Removable top cover of a driverless truck's body; it carries the sensors. x from the middle (right is plus), y from the front, in mm.

- Body: 305 long. Gutter edges at x = ±198, with foam seals inside them.
- Lugs tapped M5: x = ±150, y = 16 and 278.
- Screwed on from above with M4, with no access below: scanner (±47; 44 and 164), hood (±27; 226), stop button box (-84; 187 and 289), radio (74; 185 and 285).
- M20 cable glands: (17; 192), (-17; 192), (0; 250), (-90; 238), (126; 250).
- Aerials, M6 stud: (54; 182), (-92; 172). Their leads come up at (74; 212) through 14 mm.
- Loudspeaker grilles round (±228; 82): a 3 mm slot of 38 mm radius runs on over this cover.
- A hand may strike the stop button with 200 N.
- Yearly: 100.

Since the cover must lift off and the M4 fittings are screwed on from above, a flat sheet with fixed nuts is the simplest answer. It is laser cut from 3 mm DC01, with ten 5.4 mm holes for M4 clinch nuts. These holes stay free of paint, so that the nuts grip steel.

The blow on the stop button is the worst load. Taken in the middle of the 300 mm between left and right lugs, on a strip 100 mm wide, 200 N gives 100 MPa. The box really stands near the rear lugs, so no ribs are needed.

The outline is 394 x 305 mm. It covers the body's length and leaves a 1 mm seam to each gutter edge. Four 5.5 mm holes match the lugs. Glands get 20.2 mm holes and aerials 6.6 mm. One curved slot at each side continues the outer ring of the grille, so that the pattern does not break off at the seam.

The part in build123d (millimetres):

```python
"""Deck."""

import math
from build123d import *

BODY_HALF, BODY_L = 375, 305
FRONT_HALF, CORNER_Y, SIDE_END_Y, REAR_HALF = 200, 73, 260, 330
DECK_Z, DECK_T, DECK_SEAM = 300, 3, 1
SHELL_T = 2
SKIRT_T = 3
SKIRT_END_X = 292
SHELL_PLAY, SHELL_SPACER = 1.5, 2  # between shell and skirt, at the sides and behind
TAB_T = 6
TAB_HOLE = 14
DECK_TAB_X, SKIRT_TAB_ALONG = 150, 122
GRILLE_X, GRILLE_Y, GRILLE_RADII, GRILLE_SLOT = 228, 82, (10, 21, 38), 3
SCANNER_HOLES = (94, 120)
SCANNER_MID_Y = 104
HOOD_SCREW_X = 27
HOOD_SCREW_Y = 226
STOP_X = -84
STOP_Y = 238
STOP_HOLES = 102
RADIO_X = 74
RADIO_Y = 235
RADIO_HOLES = 100
GLAND_D = 20
GLANDS_AT = {"scanner": (17, 192), "camera": (0, 250), "stop": (STOP_X - 6, STOP_Y), "client": (126, 250), "field": (-17, 192)}
AERIALS_AT = ((54, 182), (-92, 172))
AERIAL_STUD = (6, 8)
COAX_AT, COAX_HOLE = (RADIO_X, 212), 14
BASE_Z = 27
WALL_Y = 292
PIN_D = 22
EDGE_BREAK = 0.3  # brushed onto the cut edges of the large plates and covers
CLEAR = {3: 3.4, 4: 4.5, 5: 5.5, 6: 6.6, 8: 9}
CLINCH_HOLE = 5.4  # self-clinching nut M4
SIDES = (1, -1)
SHELL_TOP = DECK_Z - DECK_T
FACET = math.degrees(math.atan2(CORNER_Y, BODY_HALF - FRONT_HALF))


def polar(start, length, angle):
    return start[0] + length * math.cos(math.radians(angle)), start[1] + length * math.sin(math.radians(angle))


def heading(a, b):
    return math.degrees(math.atan2(b[1] - a[1], b[0] - a[0]))


PLAN = [(FRONT_HALF, 0), (BODY_HALF, CORNER_Y), (BODY_HALF, SIDE_END_Y), (REAR_HALF, BODY_L)]
X = Vector(1, 0, 0)
Y = Vector(0, 1, 0)


def facing(point, way, across=None):
    """A place whose z points the given way."""
    return Location(Plane(point, across or (Y if abs(Vector(way).X) > 0.9 else X), way))


def both_halves(points):
    return [(-x, *rest) for x, *rest in reversed(points)] + list(points)


def corners(size, middle=(0, 0)):
    return [(middle[0] + i * size[0] / 2, middle[1] + j * size[1] / 2) for i in SIDES for j in SIDES]


def shifted(path, by):
    """A path of straight lines, moved to its left: all by one amount, or each line by its own."""
    bys = by if isinstance(by, list) else [by] * (len(path) - 1)
    lines = [(heading(a, b), amount) for a, b, amount in zip(path, path[1:], bys)]
    moved = []
    for point, (way, before), (onward, after) in zip(path, lines[:1] + lines, lines + lines[-1:]):
        turn = math.radians(onward - way)
        moved.append(polar(polar(point, before, way + 90), (before * math.cos(turn) - after) / math.sin(turn) if turn else 0, way))
    return moved


def cut_edges(builder, t):
    """The edges that the laser leaves along a sheet's outline and cut-outs, on both faces; holes for screws and pins are left out."""
    rims = {face: set(face.edges()) for face in builder.faces()}

    def square(edge):
        one, other = (face.normal_at(edge @ 0.5) for face, rim in rims.items() if edge in rim)
        return one.get_angle(other) > 1

    skins = [face for face in rims if face.area > t * face.outer_wire().length / 2]
    return ShapeList(edge for face in skins for edge in face.edges() if not (edge.is_closed and edge.radius < PIN_D) and square(edge))


SKIRT_INSETS = [SHELL_T + SHELL_PLAY] * 3 + [SHELL_T + SHELL_SPACER]
SKIRT_PATH = shifted(both_halves([*PLAN, (SKIRT_END_X, BODY_L)]), [*reversed(SKIRT_INSETS), SHELL_T, *SKIRT_INSETS])
SKIRT_CORNER = SKIRT_PATH[-4]


def on_facet(side, along, z, out=0):
    """A place on the skirt's slanting face, measured from its outer corner; its z points outward."""
    x, y = polar(polar(SKIRT_CORNER, along, 180 + FACET), out, FACET - 90)
    a = math.radians(FACET)
    return facing((side * x, y, z), (side * math.sin(a), -math.cos(a), 0), (side * math.cos(a), math.sin(a), 0))


SKIRT_TABS = [Pos(on_facet(s, SKIRT_TAB_ALONG, BASE_Z, -SKIRT_T).position) * Rot(0, 0, s * FACET) for s in SIDES]
DECK_TABS = [Pos(s * DECK_TAB_X, y, SHELL_TOP - TAB_T) * Rot(0, 0, turn) for y, turn in ((SHELL_T, 0), (WALL_Y, 180)) for s in SIDES]
SKIRT_TAB_HOLES, DECK_TAB_HOLES = ([tuple((place * Pos(0, TAB_HOLE, 0)).position)[:2] for place in places] for places in (SKIRT_TABS, DECK_TABS))
SCANNER_SCREWS_AT = corners(SCANNER_HOLES, (0, SCANNER_MID_Y))
HOOD_SCREWS_AT = [(s * HOOD_SCREW_X, HOOD_SCREW_Y) for s in SIDES]
STOP_SCREWS_AT = [(STOP_X, STOP_Y + s * STOP_HOLES / 2) for s in SIDES]
RADIO_SCREWS_AT = [(RADIO_X, RADIO_Y + s * RADIO_HOLES / 2) for s in SIDES]
DECK_NUTS_AT = SCANNER_SCREWS_AT + HOOD_SCREWS_AT + STOP_SCREWS_AT + RADIO_SCREWS_AT


def grille_arc(radius, middle, span):
    return Edge.make_circle(radius, start_angle=middle - span / 2, end_angle=middle + span / 2)


brushed = True

with BuildPart() as deck:
    with BuildSketch():
        Rectangle(2 * (FRONT_HALF - SHELL_T - DECK_SEAM), BODY_L, align=(Align.CENTER, Align.MIN))
        for s in SIDES:  # the outer ring of each grille runs on over the deck
            with Locations((s * GRILLE_X, GRILLE_Y)):
                SlotArc(grille_arc(GRILLE_RADII[-1], 90 + s * 90, 44), GRILLE_SLOT, mode=Mode.SUBTRACT)
        for d, holes in ((CLEAR[5], DECK_TAB_HOLES), (CLINCH_HOLE, DECK_NUTS_AT), (GLAND_D + 0.2, GLANDS_AT.values()), (CLEAR[AERIAL_STUD[0]], AERIALS_AT), (COAX_HOLE, [COAX_AT])):
            with Locations(*holes):
                Circle(d / 2, mode=Mode.SUBTRACT)
    extrude(amount=-DECK_T)
    if brushed:
        chamfer(cut_edges(deck, DECK_T), EDGE_BREAK)

result = deck.part
```
